- Keeps two swinging steel jaws from rubbing on a gripper's soft alloy cheek; one lies on each cheek.
- Datum: midpoint between the two pivots; x across, y forward, mm.
- Pivot pins: 5.97 across, at x ±6.25.
- Cheek: recessed 25 wide, from a shoulder at y -8.2 to the open front at y 8, where its corners have R3. The recess floors of the two cheeks are 12.3 apart.
- Jaws: 10 thick, between the two plates. They need 0.2 to 0.4 of end play in all.
- A wedge, up to 11 high, runs forward between the cheeks until its tip, 2 wide, is at y -6.9.
- Motion: 13° each way per cycle, five million cycles, greased but dusty and sometimes wet.
- Load: 40 N along the pins, 28 ahead of them, tilts a jaw against the plate.
- 4,000 a year.

The gap sets the thickness: 12.3 less 10 for the jaws and 0.3 of play leaves 1.0 for each plate. Hard-rolled 301 strip comes in that gauge, resists rust and needs no heat treatment. A flat outline is laser cut and tumbled, with no tool to pay for.

The plate is 25 wide and 16 long, which fills the recess with 0.2 to spare at the shoulder. Shoulder and pins hold it, so it needs no fixing of its own. The holes are 6.3: the pins pass freely and bear in the cheeks, not on the thin plate.

Two plates leave 10.3 between them, less than the wedge's 11. A notch of 3 radius in the rear edge clears the tip, which would otherwise catch that edge.

The front corners have a radius of 4.5 and stay inside the cheek's R3. Left and right halves are alike, so the plate fits either way up and on either cheek.

The part in build123d (millimetres):

```python
"""Wear plate. Its origin is between the pivots, on its underside; here y runs rearward, opposite to the brief's."""

from build123d import *

BODY_SIDE = 25
BODY_LENGTH = 76
PIN_X = 6.25
PIN_Y = -68
PIVOT_D = 6  # H7
PLATE_THICK = 1
PLATE_LENGTH = 16
PLATE_NOSE_R = 4.5
PLATE_REAR_R = 0.5
PLATE_HOLE_D = PIVOT_D + 0.3
PLATE_NOTCH_R = 3  # clears the wedge's tip

with BuildPart() as plate:
    with BuildSketch() as blank:
        with Locations((0, -BODY_LENGTH - PIN_Y)):
            Rectangle(BODY_SIDE, PLATE_LENGTH, align=(Align.CENTER, Align.MIN))
        fillet(blank.vertices().group_by(Axis.Y)[-1], PLATE_REAR_R)
        fillet(blank.vertices().group_by(Axis.Y)[0], PLATE_NOSE_R)
        with GridLocations(2 * PIN_X, 0, 2, 1):
            Circle(PLATE_HOLE_D / 2, mode=Mode.SUBTRACT)
        with Locations((0, PLATE_LENGTH - BODY_LENGTH - PIN_Y)):
            Circle(PLATE_NOTCH_R, mode=Mode.SUBTRACT)
    extrude(amount=PLATE_THICK)

result = plate.part
```
